This housing links the bend and turn joints of a 150 kg foundry robot's wrist. Sizes count from the wrist centre, with z the bend axis and the tool toward -x. Below, a reducer's output drives it at z = -84: 110 mm pilot, six M12 screws on a 44.5 mm radius, three 12 mm pins on 44. Above, a hollow pivot seats at z = 94: 70 mm pilot 7 mm deep, six M6 on 28, with a 38 mm cable way. In front, at x = -115, sits the turn reducer: 140 mm pilot, 18 M8 on 81, with a 176 mm flange that reaches forward to x = -133. Its servo motor enters from behind and seats at x = -78: 95 mm pilot, four M8 on 57.5, flange 132 mm across its corners, cable duct up to z = 65. The housing also carries a scale plate on two M4 70 mm apart at x = -144, z = 89, a calibration cap in an M10 at x = -164, y = -76, z = 71, an M8 x 1 plug in the top of that boss, and an M12 x 1.5 oil plug at x = -86. The fork's arms stand at z = -94 and 105. The bend torque is 740 N m, with 2,670 N m peaks. Gear oil fills the front; spray hits the outside. Yearly need: 1,200.

The shape is a round collar for the turn reducer that runs back into two ears, with the motor between them. A 142 mm bore lets the 132 mm motor flange in from behind, and windows on both sides take out iron that carries little.

The lower ear takes the torque. It has 27 mm of iron behind the reducer's face, enough for M12 threads 18 mm deep that stay blind. Friction under six M12 holds only about 1,300 N m, so three pin holes share the 2,670 N m peaks.

The ears' hubs end at z = -91 and 101, 3 and 4 mm from the fork's arms.

Ductile iron keeps the steel reducers' seats tight when warm, and stands knocks. Sand casting round one core forms bore and windows together. Milling follows from four sides and, for the oil plug, from a slanted fifth, then the three reducer and pivot pilots are ground, because their alignment sets how the joints run. The outside is painted.

The part in build123d (millimetres):

```python
"""Tilt housing. Axis 5 is the bend, about z; axis 6 is the turn, about x."""

import math
from collections import namedtuple
from build123d import *

def polar(r, angle, x=0, y=0):
    return x + r * math.cos(math.radians(angle)), y + r * math.sin(math.radians(angle))


def circle_of(r, count, start=0):
    return [polar(r, start + 360 * k / count) for k in range(count)]


Tap = namedtuple("Tap", "d pitch thread drill")
tap_m4 = Tap(4, 0.7, 8, 10)
tap_m8 = Tap(8, 1.25, 14.5, 17.5)
tap_carrier = Tap(12, 1.75, 18, 21)
tap_pivot = Tap(6, 1, 17.5, 20.5)
tap_motor = Tap(8, 1.25, 15.5, 17.5)
tap_cap = Tap(10, 1.5, 15, 19)
tap_oil_6 = Tap(12, 1.5, 13.5, 27)
tap_pin_plug = Tap(8, 1, 10, 12)
drill_point = 140
lead_in = 1
collar_face, collar_back, collar_r = -115, -93, 88
waist_r, ear_r, ear_low, ear_high = 79, 73, -89, 98
hub_low, hub_low_r, hub_high, hub_high_r = -91, 64, 101, 42
bore_r, bore_end, bore_low, bore_high = 71, -75, -56, 68
window = [(52, 66), (22, 56), (-5, 37), (-25, 0), (-16, -30), (4, -48), (35, -56)]  # x, z
hood_r, hood_face, hood_top, hood_half = 88.6, -144, 95, 43  # it reaches over the reducer's flange
cal_face, cal_at, cal_r, cal_low, cal_side, cal_corner = -164, (76, 71), 11, 48, 58, 3  # calibration boss
cal_plug_at, cal_spot, cal_spot_deep = (-126, -74), 16, 1.5
oil_6_x, oil_6_angle, oil_6_seat, oil_6_spot, oil_6_spot_deep, oil_6_way_r, oil_6_way_d = -86, 36, 92, 19, 2, 66, 6
oil_6_pad = [(-102, -14, 4), (-83, -15, 9), (-66, 3, 7), (-93, 27, 5), (-102, 14, 8)]  # x, round the housing, corner radius
gear_room_floor, motor_6_seat, motor_6_spot = -101, -78, 135
pivot_pilot, carrier_5_face = 70, -84
carrier_pin = 12
carrier_pin_deep = 15
carrier_pins = circle_of(44, 3)
o_ring_deep = 1.5
o_ring_wide = 2.7
scale_z = 89
scale_span = 70
pivot_bore = 38
pivot_spigot = 7
pivot_screws = circle_of(28, 6)
motor_spigot = 95
motor_screws = circle_of(57.5, 4, 45)
Reducer = namedtuple("Reducer", "hub nose flange_d flange_from flange_to spigot length holes front pins_r pin_d crank_r sun_r post_r")
reducer_5 = Reducer(110, 160, 200, 34, 47, 160, 72, circle_of(91, 16, 11.25), 24, 68, 6, 36, 12, 44.5)
reducer_6 = Reducer(132, 148, 176, 39, 57, 140, 69, circle_of(81, 18), 16, 60, 5, 32, 8, 39)
post_spread = 12.5
carrier_screws = [polar(reducer_5.post_r, post + side * post_spread) for post in (60, 180, 300) for side in (-1, 1)]


def along_6(x):
    """The plane across axis 6 at x, facing the tool."""
    return Plane((x, 0, 0), x_dir=(0, -1, 0), z_dir=(-1, 0, 0))


def facing(origin, way, x_dir=(1, 0, 0)):
    return Plane(origin, x_dir=x_dir, z_dir=way)


def flat(points, plane=Plane.XY):
    return plane * Face(Wire.make_polygon(points))


def rounded(corners, z=0):
    """A polygon whose corners (x, y, radius) are rounded."""
    arcs = []
    for a, b, c in zip(corners[-1:] + corners, corners, corners[1:] + corners[:1]):
        at, r = Vector(*b[:2], z), b[2]
        u, v = (Vector(p[0] - b[0], p[1] - b[1]).normalized() for p in (a, c))
        half = math.radians(u.get_angle(v)) / 2
        arcs.append(Edge.make_three_point_arc(at + u * (r / math.tan(half)), at + (u + v).normalized() * (r / math.sin(half) - r), at + v * (r / math.tan(half))))
    return Face(Wire([e for p, q in zip(arcs, arcs[1:] + arcs[:1]) for e in (p, Edge.make_line(p @ 1, q @ 0))]))


oil_6_way = (0, *polar(1, 180 - oil_6_angle))
oil_6_plane = facing((oil_6_x, *polar(oil_6_seat, 180 - oil_6_angle)), oil_6_way)
cal_top = cal_at[1] + cal_r
low, high = (Align.CENTER, Align.CENTER, Align.MIN), (Align.CENTER, Align.CENTER, Align.MAX)


def turned(profile):
    """A body of revolution about z from its half section (radius, z)."""
    return Solid.revolve(flat(profile, Plane.XZ), 360, Axis.Z)


def point_depth(d):
    return d / 2 / math.tan(math.radians(drill_point / 2))


def core_d(tap):
    return round(tap.d - tap.pitch + 0.01, 1) if tap.d < 12 or tap.pitch < 1.75 else 10.2


def drilled(d, deep, above=0.5):
    return turned([(0, above), (d / 2, above), (d / 2, -deep), (0, -deep - point_depth(d))])


def tapped(tap, above=0.5):
    core = core_d(tap) / 2
    return turned([(0, above), (tap.d / 2, above), (tap.d / 2, -tap.thread), (core, -tap.thread), (core, -tap.drill), (0, -tap.drill - point_depth(2 * core))])


def seat(d, deep, above=0.5):
    """A flat-bottomed bore with a lead-in chamfer."""
    return turned([(0, above), (d / 2 + lead_in, above), (d / 2 + lead_in, 0), (d / 2, -lead_in), (d / 2, -deep), (0, -deep)])


def tilt_section(x, half, below, above, full):
    """The outline across axis 6 at x; full is 2 for an ellipse, more for a squarer one."""
    points = []
    for s, c in circle_of(1, 32, 180):
        reach = (abs(c) ** full + abs(s) ** full) ** (-1 / full)
        points.append(Vector(x, half * reach * c, (above if s > 0 else -below) * reach * s))
    return Face(Wire([Edge.make_spline(points, periodic=True, parameters=list(range(33)))]))


def tilt_rows():
    """From the round waist behind the collar to the two ears, which close as a barrel about axis 5."""
    rows = []
    for t in (k / 8 for k in range(8)):
        ease = t * t * (3 - 2 * t)
        rows.append(((collar_back - 10) * (1 - t), waist_r + (ear_r - waist_r) * t * t, -waist_r + (ear_low + waist_r) * ease, waist_r + (ear_high - waist_r) * ease, 2 + 3 * t * t))
    return rows + [(*polar(ear_r, 90 - a), ear_low, ear_high, 5 + a / 60) for a in range(0, 85, 12)]


def tilt_hood(stock=0):
    """The pad of the scale plate and the calibration boss, which reach over the reducer's flange."""
    y, z = cal_at
    with BuildPart() as hood:
        extrude(along_6(hood_face - stock) * rounded([(-hood_half, 60, 2), (hood_half, 60, 2), (hood_half, hood_top, 4), (-hood_half, hood_top, 4)]), collar_back - 8 - hood_face + stock, dir=(1, 0, 0))
        extrude(along_6(hood_face - stock) * flat([(hood_half - 5, 55), (y - 8, 55), (y - 8, cal_top), (hood_half - 5, cal_top)]), collar_back - 8 - hood_face + stock, dir=(1, 0, 0))
        extrude(along_6(cal_face - stock) * rounded([(cal_side, cal_low, 1), (y + cal_r - 2, cal_low, 3), (y + cal_r, cal_top, 7), (cal_side, cal_top, cal_corner)]), collar_back - 10 - cal_face + stock, dir=(1, 0, 0))
        with Locations(along_6(collar_face - stock)):
            Cylinder(hood_r - stock, 80, align=low, mode=Mode.SUBTRACT)
    return hood.part


def oil_6_boss():
    pad = [(x - oil_6_x, across, r) for x, across, r in oil_6_pad]
    with BuildPart() as part:
        loft([oil_6_plane * rounded(pad, oil_6_spot_deep), oil_6_plane * rounded([(x * 1.9 + 11, across * 2, 2 * r) for x, across, r in pad], -26)], ruled=True)
    return part.part


def tilt_skin(stock=0):
    with BuildPart() as skin:
        loft([tilt_section(*row) for row in tilt_rows()])
        revolve(flat([(collar_face - stock, 0), (collar_face - stock, collar_r), (collar_back, collar_r), (collar_back + 5, waist_r + 3), (collar_back + 16, waist_r - 4), (collar_back + 16, 0)]), Axis.X)
        add(turned([(0, hub_low), (hub_low_r, hub_low), (hub_low_r + 2, hub_low + 24), (0, hub_low + 24)]))
        add(turned([(0, hub_high), (hub_high_r, hub_high), (hub_high_r + 8, hub_high - 12), (0, hub_high - 12)]))
        add([tilt_hood(stock), oil_6_boss()])
    return skin.part


def tilt_room():
    """The motor's room and the windows on both sides of it."""
    with BuildPart() as room:
        with Locations(along_6(bore_end)):
            Cylinder(bore_r, 170, align=high)
        with Locations((0, 0, bore_low - 1)):
            Box(300, 300, bore_high - bore_low + 1, align=low, mode=Mode.INTERSECT)
        with Locations(along_6(bore_end)):
            add(turned([(0, 0), (bore_r - 1, 0), (bore_r - 1, -8), (50, -30), (0, -30)]))
        with BuildSketch(Plane.XZ):
            with BuildLine():
                curve = Spline(*window, tangents=[(-1, -0.15), (1, 0)])
                Polyline(curve @ 1, (90, bore_low), (90, bore_high - 1), curve @ 0)
            make_face()
        extrude(amount=100, both=True)
    return room.part


with BuildPart() as tilt:
    add(tilt_skin())
    add(tilt_room(), mode=Mode.SUBTRACT)
    # Front: the reducer's pilot with its O-ring, the motor's bore and seat.
    with Locations(along_6(collar_face)):
        Cylinder(reducer_6.spigot / 2, gear_room_floor - collar_face, align=high, mode=Mode.SUBTRACT)
        Cylinder(reducer_6.spigot / 2 + o_ring_wide, o_ring_deep, align=high, mode=Mode.SUBTRACT)
        with Locations(*reducer_6.holes):
            add(tapped(tap_m8), mode=Mode.SUBTRACT)
    with Locations(along_6(gear_room_floor)):
        Cylinder(motor_spigot / 2, bore_end - gear_room_floor + 1, align=high, mode=Mode.SUBTRACT)
        with Locations(polar(oil_6_way_r, oil_6_angle)):
            add(drilled(oil_6_way_d, oil_6_x - gear_room_floor), mode=Mode.SUBTRACT)
    with Locations(Plane.YZ.offset(motor_6_seat)):
        Cylinder(motor_6_spot / 2, bore_end - motor_6_seat + 1, align=low, mode=Mode.SUBTRACT)
        add(seat(motor_spigot, 2), mode=Mode.SUBTRACT)
        with Locations(*motor_screws):
            add(tapped(tap_motor), mode=Mode.SUBTRACT)
    with Locations(along_6(hood_face)), Locations(*((side * scale_span / 2, scale_z) for side in (-1, 1))):
        add(tapped(tap_m4), mode=Mode.SUBTRACT)
    with Locations(along_6(cal_face) * Pos(*cal_at)):
        add(tapped(tap_cap), mode=Mode.SUBTRACT)
    # Lower ear: the carrier of axis 5. Upper ear: the hollow pivot.
    with Locations(facing((0, 0, hub_low), (0, 0, -1))):
        add(seat(reducer_5.hub, carrier_5_face - hub_low), mode=Mode.SUBTRACT)
        with Locations(*((*p, hub_low - carrier_5_face) for p in carrier_screws)):
            add(tapped(tap_carrier), mode=Mode.SUBTRACT)
        with Locations(*((*p, hub_low - carrier_5_face) for p in carrier_pins)):
            add(drilled(carrier_pin, carrier_pin_deep + 1.5), mode=Mode.SUBTRACT)
    with Locations((0, 0, hub_high)):
        add(seat(pivot_pilot, pivot_spigot), mode=Mode.SUBTRACT)
    with Locations((0, 0, hub_high - pivot_spigot)):
        add(seat(pivot_bore, hub_high - pivot_spigot - bore_high + 3), mode=Mode.SUBTRACT)
        with Locations(*pivot_screws):
            add(tapped(tap_pivot), mode=Mode.SUBTRACT)
    with Locations((*cal_plug_at, cal_top - cal_spot_deep)):
        Cylinder(cal_spot / 2, 2 * cal_spot_deep, align=low, mode=Mode.SUBTRACT)
        add(tapped(tap_pin_plug), mode=Mode.SUBTRACT)
    with Locations(oil_6_plane):
        Cylinder(oil_6_spot / 2, 2 * oil_6_spot_deep, align=low, mode=Mode.SUBTRACT)
        add(tapped(tap_oil_6), mode=Mode.SUBTRACT)

result = tilt.part
```
